Design the wheel body for a toy's driven front wheels. Two sit on one 2 mm steel axle and must turn with it.

Take the middle of the axle as datum. The inner face of each wheel comes up against a stop 7 mm out. The ribs that carry the axle begin at 12.2 mm, and the wheels should limit the axle's end play between them. A soft tyre goes on from outside: 14 mm across and 3.4 wide, with a free bore of 11.1 mm. It must not creep inward or turn on the wheel.

The axle runs at about 207 rpm. A wheel may have to pass 16.5 mN·m if it alone carries the toy while blocked. The floor brings dust and hair. The toy gets dropped from 850 mm. We build 200,000 toys a year, so 400,000 wheels.

Two press fits decide this part: the wheel on its axle and the tyre on the wheel. Moulded polypropylene is tough enough to stay stretched on steel without cracking, and it is cheap.

The bore is 1.95 mm on the 2 mm axle. The hub is 5.05 mm long, longer than the rim, to give the press its length. It ends 12.05 mm out, which leaves 0.15 mm to the rib.

The rim is 11.4 mm across and stretches the tyre's bore by about 2.6 %. A flange of 12.8 mm, 0.9 thick, stops the tyre on the inside. It stays 0.6 mm inside the tread's radius, so only the tyre touches the floor. Between hub and rim the wheel is dished down to a 1.4 mm web, because a solid disc would sink as it cools and spoil both fits.

The model, in build123d:

```python
"""Front wheel. Dished; the tyre is pushed on up to the flange at z = 0.
Z points outward along the axle; z = 0 is the wheel's inner face, 7 mm out from the middle of the axle."""

from build123d import *

FRONT_WHEEL_D = 14
PRESS_BORE = 1.95
FRONT_WHEEL_Y = (7, 12.05)
TYRE_T = 1.3
TYRE_W = 3.4


def turned(profile):
    """A profile of (radius, z), revolved about Z."""
    return Solid.revolve(Face(Wire.make_polygon([(r, 0, z) for r, z in profile])), 360, Axis.Z)


def bore(d, z0, z1, lead=0.25):
    """A shaft's bore with a lead-in at each end."""
    return turned([(0, z0 - 1), (d / 2 + lead, z0 - 1), (d / 2 + lead, z0), (d / 2, z0 + lead), (d / 2, z1 - lead), (d / 2 + lead, z1), (d / 2 + lead, z1 + 1), (0, z1 + 1)])


wide, seat = FRONT_WHEEL_Y[1] - FRONT_WHEEL_Y[0], FRONT_WHEEL_D / 2 - TYRE_T
with BuildPart() as wheel:
    add(turned([(0, 0), (seat + 0.7, 0), (seat + 0.68, 0.9), (seat + 0.03, 0.9), (seat, 0.6 + TYRE_W), (seat - 0.2, 0.9 + TYRE_W), (seat - 1.1, 0.9 + TYRE_W), (seat - 1.2, 1.4), (2.2, 1.4), (2.1, wide), (0, wide)]))
    add(bore(PRESS_BORE, 0, wide), mode=Mode.SUBTRACT)

result = wheel.part
```
